- Closes the belly of a folding mini quadcopter and keeps an 11 g battery in, also in a 1 m fall.
- The user opens it with a finger nail at every battery change, without tools.
- Datum: aircraft centre, nose −y, z from the ground; mm.
- Opening in the 1.1 floor (z 3.9 to 5.0): 21.6 x 42.4, centred; then a neck 13.2 wide; then 17.6 wide, ending at y 31.7. In front, a notch 6.6 wide runs to y −26.4, and from its middle a notch for the finger nail, 3.4 wide, runs on to y −28.2, so that the floor holds a catch only on either side of it.
- Inside, behind the opening: free to the tail wall at y 34.8, whose foot has a 0.6 fillet.
- Inside, in front: free from y −21.8 to −28, up to z 13.9.
- The battery lies on the door and warms in use.
- 200,000 a year.

The door hooks in at the rear and snaps shut at the front. It is one ABS moulding, 1.1 mm thick and flush with the belly, with 0.2 to 0.3 mm of play all round.

At the rear, two tongues lap the floor by 2.7 mm, so that they stay hooked while the battery bows the door in a fall. How much bow a 1 m fall brings must be tested. Their tips are chamfered to clear the fillet.

The front catch laps the floor by 0.8 mm. It sits barely above the door's own inner face, so a plain upright leg would have no length in which to bend. I fold the spring into a hairpin, 6 mm wide and rising to z 13.1, so that two legs share the bend.

Five slots, 12 x 1.4 mm, let the battery's heat out.

The model, in FreeCAD:

```python
"""Battery door. Hooked in at the rear and latched at the front"""

import math

import FreeCAD as App
import Part
from FreeCAD import Vector

WALL = 1.0
PANEL = 1.1
DRAFT = 0.6
END_PLAY = 0.15  # between the shell's floor and the catch and tongues that lap it
BELLY = 3.9
FLOOR = BELLY + PANEL
BAY = (21, 41)
BAY_MOUTH = (21.6, 42.4)
RIB = 1.3
LATCH_WIDTH, LATCH_FRONT, LATCH_TOP, LATCH_CATCH = 6, -26.4, 13.1, 0.8
DOOR_PLAY = 0.2
DOOR_TONGUE_X, DOOR_TONGUE_WIDTH, DOOR_TONGUE_ROOT, DOOR_TONGUE_LEAD_IN = 7.3, 2, 1.5, 0.2
DOOR_TONGUE_LAP = 2.7  # on the shell's floor: the tongues stay hooked when the cell bows the door in a crash
NECK_WIDTH = 13.2
PLUG_ROOM = (17.6, 6.5)
PLUG_ROOM_REAR = 31.7
PLUG_ROOM_CORNER = 0.5
VENT, VENT_PITCH, VENTS = (12, 1.4), 3.4, 5
PAIR_Y = 30.5


def plate(width, length, y):
    """A plate as thick as the panel, centred on x, from y on."""
    return Part.makeBox(width, length, PANEL, Vector(-width / 2, y, BELLY))


def rounded_plate(width, length, y, radius):
    box = plate(width, length, y)
    return box.makeFillet(radius, [e for e in box.Edges if e.BoundBox.ZLength > PANEL / 2])


def bay_plate(play):
    """The opening in the belly: room for the cell, a neck for its leads, and behind that room for the plug and socket."""
    cell = rounded_plate(BAY_MOUTH[0] - 2 * play, BAY_MOUTH[1] - 2 * play, -BAY_MOUTH[1] / 2 + play, 1 - play)
    neck = plate(NECK_WIDTH - 2 * play, PAIR_Y, 0)
    plug = rounded_plate(PLUG_ROOM[0] - 2 * play, PLUG_ROOM[1] - 2 * play, PLUG_ROOM_REAR - PLUG_ROOM[1] + play, PLUG_ROOM_CORNER - play)
    return cell.multiFuse([neck, plug])


def vent_slot(y):
    r = VENT[1] / 2
    x = VENT[0] / 2 - r
    z = BELLY - 1
    outline = Part.Wire([
        Part.LineSegment(Vector(-x, y - r, z), Vector(x, y - r, z)).toShape(),
        Part.Arc(Vector(x, y - r, z), Vector(x + r, y, z), Vector(x, y + r, z)).toShape(),
        Part.LineSegment(Vector(x, y + r, z), Vector(-x, y + r, z)).toShape(),
        Part.Arc(Vector(-x, y + r, z), Vector(-x - r, y, z), Vector(-x, y - r, z)).toShape(),
    ])
    return Part.Face(outline).extrude(Vector(0, 0, PANEL + 2))


def side_profile(points, x, width):
    """A profile of (y, z) points, extruded to a width centred on x."""
    corners = [Vector(x - width / 2, y, z) for y, z in points]
    return Part.Face(Part.makePolygon(corners + corners[:1])).extrude(Vector(width, 0, 0))


LATCH_ROOT, LATCH_FACE = -BAY[1] / 2 - RIB - 0.3, LATCH_FRONT + DOOR_PLAY
LATCH_PROFILE = [(LATCH_ROOT, BELLY), (LATCH_ROOT, FLOOR), (LATCH_ROOT - 0.4, LATCH_TOP - 0.6), (LATCH_ROOT - 1, LATCH_TOP), (LATCH_FACE + 1.5, LATCH_TOP), (LATCH_FACE + 0.9, LATCH_TOP - 0.6),
                 (LATCH_FACE + 0.3, FLOOR + 3), (LATCH_FRONT - LATCH_CATCH, FLOOR + 0.6), (LATCH_FRONT - LATCH_CATCH, FLOOR + END_PLAY), (LATCH_FACE, FLOOR + END_PLAY), (LATCH_FACE, BELLY),
                 (LATCH_FACE + 0.95, BELLY), (LATCH_FACE + 1.8, LATCH_TOP - WALL), (LATCH_ROOT - 1.35, LATCH_TOP - WALL), (LATCH_ROOT - 0.9, BELLY)]

# The latch's sides lean in by the draft
half = LATCH_WIDTH / 2
half_top = half - LATCH_TOP * math.tan(math.radians(DRAFT))
drafted = Part.Face(Part.makePolygon([
    Vector(-half, -35, BELLY), Vector(half, -35, BELLY),
    Vector(half_top, -35, BELLY + LATCH_TOP), Vector(-half_top, -35, BELLY + LATCH_TOP),
    Vector(-half, -35, BELLY),
])).extrude(Vector(0, 70, 0))
latch = side_profile(LATCH_PROFILE, 0, LATCH_WIDTH + 2).common(drafted)

door = bay_plate(DOOR_PLAY).fuse(plate(LATCH_WIDTH, -LATCH_ROOT, LATCH_ROOT)).removeSplitter()
for i in range(VENTS):
    door = door.cut(vent_slot((i - (VENTS - 1) / 2) * VENT_PITCH))

# Two tongues over the shell's floor, one each side of the battery plug; their lead-in clears the fillet at the tail wall
edge, tip, under = PLUG_ROOM_REAR - DOOR_PLAY, PLUG_ROOM_REAR + DOOR_TONGUE_LAP, FLOOR + END_PLAY
TONGUE_PROFILE = [(edge - DOOR_TONGUE_ROOT, FLOOR), (edge, FLOOR), (edge, under), (tip - DOOR_TONGUE_LEAD_IN, under), (tip, under + DOOR_TONGUE_LEAD_IN),
                  (tip, under + PANEL), (edge - DOOR_TONGUE_ROOT, under + PANEL)]
tongues = [side_profile(TONGUE_PROFILE, x, DOOR_TONGUE_WIDTH) for x in (DOOR_TONGUE_X, -DOOR_TONGUE_X)]

result = door.multiFuse([latch] + tongues).removeSplitter()
Part.show(result)
```
